Please draw the wheel for the slowest compound gear in the servo. Datum: its underside, z up, mm.

It is driven by a hardened pinion 9.2 away: 9 teeth, module 0.4, 25° pressure angle, profile shift 0.3, 4.6 over the tips, toothed from z −0.55 to 3.05. The ratio is 37 to 9.

It passes the torque to a steel pinion on its own axis, which comes in from below. There that pinion has 10 teeth of module 0.6, 25°, shift 0.25, with tips ground to 6.5 over 2.95 mm of length; below z 0 they are 7.46. The joint carries 0.66 N m at peak and mustn't slip.

Room: another gear's top is at z −0.55, a fixed boss at z 3.2, and a shaft on the far side leaves 8.0 of radius. Centres may close by 0.07. Tooth force is 90 N. Greased, −10 to 50 °C; 100,000 a year.

Ninety newtons on module 0.4 teeth is too much for plastic in 3 mm of height, so the wheel is brass, turned from bar and hobbed. It is 2.8 mm thick, which ends 0.4 mm below the boss and lies wholly within the pinion's teeth.

The 37 teeth have a profile shift of -0.3. That cancels the pinion's and keeps the centres at 9.2 mm, with tips at 15.36 mm, inside the 8.0 mm radius.

Closing the centres by 0.07 mm uses up 2 x 0.07 x tan 25 = 0.065 mm of backlash. These teeth are thinned by 0.045 mm to carry the larger part of it.

The hole is broached to the steel pinion's own tooth form, so flanks take the torque. Across the tips it is 6.48 mm, only 0.02 mm tight: enough to centre the wheel without stretching its tooth roots much. A countersink on the underside leads the pinion in.

CAD program (FreeCAD, mm):

```python
"""Third wheel."""

import math
import FreeCAD as App
import Part
from FreeCAD import Vector

LAST_CENTRES, CENTRES = 11.4, 9.2
STAGE_3 = (0.4, 9, 37, 0.3, 25, CENTRES, 0.025, 0.045)
STAGE_4 = (0.6, 10, 28, 0.25, 25, LAST_CENTRES, 0.025, 0.025)
TOPPING = 0.04  # off the pinions' diameter, to leave their tips a land
BRASS_GRIP = 0.02
SINK_ANGLE = 118
STUB_3_D = 6.5
WHEEL_3_T = 2.8
ORIGIN, UP = Vector(0, 0, 0), Vector(0, 0, 1)


class Gear:
    def __init__(self, module, teeth, shift, angle, thinning, topping):
        self.module = module
        self.teeth = teeth
        self.shift = shift
        self.angle = angle
        self.thinning = thinning
        self.topping = topping


def involute(angle):
    return math.tan(angle) - angle


def pinion_of(stage):
    module, teeth, _, shift, angle, _, thinning, _ = stage
    return Gear(module, teeth, shift, angle, thinning, TOPPING)


def wheel_of(stage):
    """Its profile shift is what the centres leave over."""
    module, pinion_teeth, teeth, pinion_shift, angle, centres, _, thinning = stage
    cut, mean = math.radians(angle), (pinion_teeth + teeth) / 2
    working = math.acos(module * mean * math.cos(cut) / centres)
    shift = mean * (involute(working) - involute(cut)) / math.tan(cut) - pinion_shift
    return Gear(module, teeth, round(shift, 2), angle, thinning, 0)


def tip_d(gear):
    return gear.module * (gear.teeth + 2 + 2 * gear.shift) - gear.topping


def root_d(gear):
    return gear.module * (gear.teeth - 2.5 + 2 * gear.shift)


def polar(radius, degrees):
    return Vector(radius * math.cos(math.radians(degrees)), radius * math.sin(math.radians(degrees)), 0)


def half_tooth(gear, radius):
    """Half the angle that an involute tooth fills at that radius, in degrees."""
    angle, pitch_r = math.radians(gear.angle), gear.module * gear.teeth / 2
    thickness = gear.module * (math.pi / 2 + 2 * gear.shift * math.tan(angle)) - gear.thinning
    roll = math.acos(min(1, pitch_r * math.cos(angle) / radius))
    return math.degrees(thickness / (2 * pitch_r) + involute(angle) - involute(roll))


def spline(points):
    curve = Part.BSplineCurve()
    curve.interpolate(points)
    return curve.toShape()


def tooth_gaps(gear):
    """What the hob takes from a gear's blank: a ring with the teeth left out, whose roots are round. A tooth points along +x."""
    root, tip, pitch = root_d(gear) / 2, tip_d(gear) / 2 + 0.005, 360 / gear.teeth
    low = root + 0.2 * gear.module
    start = max(low, gear.module * gear.teeth / 2 * math.cos(math.radians(gear.angle)))
    flank = [(r, half_tooth(gear, r)) for r in (start + (tip - start) * (k / 5) ** 1.5 for k in range(6))]
    foot = flank[0][1]
    tooth = [
        spline([polar(r, -a) for r, a in flank]),
        Part.LineSegment(polar(tip, -flank[-1][1]), polar(tip, flank[-1][1])).toShape(),
        spline([polar(r, a) for r, a in flank[::-1]]),
        Part.Arc(polar(start, foot), polar(root, pitch / 2), polar(start, pitch - foot)).toShape(),
    ]
    outline = Part.Wire([edge.rotated(ORIGIN, UP, k * pitch) for k in range(gear.teeth) for edge in tooth])
    disc = Part.Face(Part.Wire(Part.makeCircle(tip + gear.module)))
    return disc.cut(Part.Face(outline))


def stub_hole_points(gear, hole_d):
    """The toothed hole that takes a pinion's stubs: tight on their tips, close on their flanks."""
    inner, outer = root_d(gear) / 2 + 0.25 * gear.module, hole_d / 2
    side = [(r, half_tooth(gear, r) + math.degrees(0.01 / r)) for r in (inner, (inner + outer) / 2, outer)]
    tooth = [(r, -a) for r, a in side] + [(outer, 0)] + side[::-1]
    return [polar(r, a + k * 360 / gear.teeth) for k in range(gear.teeth) for r, a in tooth]


def stub_hole(gear, hole_d):
    points = stub_hole_points(gear, hole_d)
    return Part.Face(Part.makePolygon(points + points[:1]))


def stub_sink(stub_d):
    """The countersink that leads a pinion's stubs into their hole: its radius, and the depth of its point."""
    radius = stub_d / 2 + 0.05
    return radius, radius / math.tan(math.radians(SINK_ANGLE / 2))


gear = wheel_of(STAGE_3)
wheel = Part.makeCylinder(tip_d(gear) / 2, WHEEL_3_T)
wheel = wheel.makeChamfer(0.1, [e for e in wheel.Edges if isinstance(e.Curve, Part.Circle)])
wheel = wheel.rotated(ORIGIN, UP, 180 / gear.teeth)  # the blank's seam goes with a gap
wheel = wheel.cut(tooth_gaps(gear).extrude(UP * WHEEL_3_T))
wheel = wheel.cut(stub_hole(pinion_of(STAGE_4), STUB_3_D - BRASS_GRIP).extrude(UP * WHEEL_3_T))
sink_r, sink_depth = stub_sink(STUB_3_D)
wheel = wheel.cut(Part.makeCone(sink_r, 0, sink_depth))

result = wheel
Part.show(result)
```
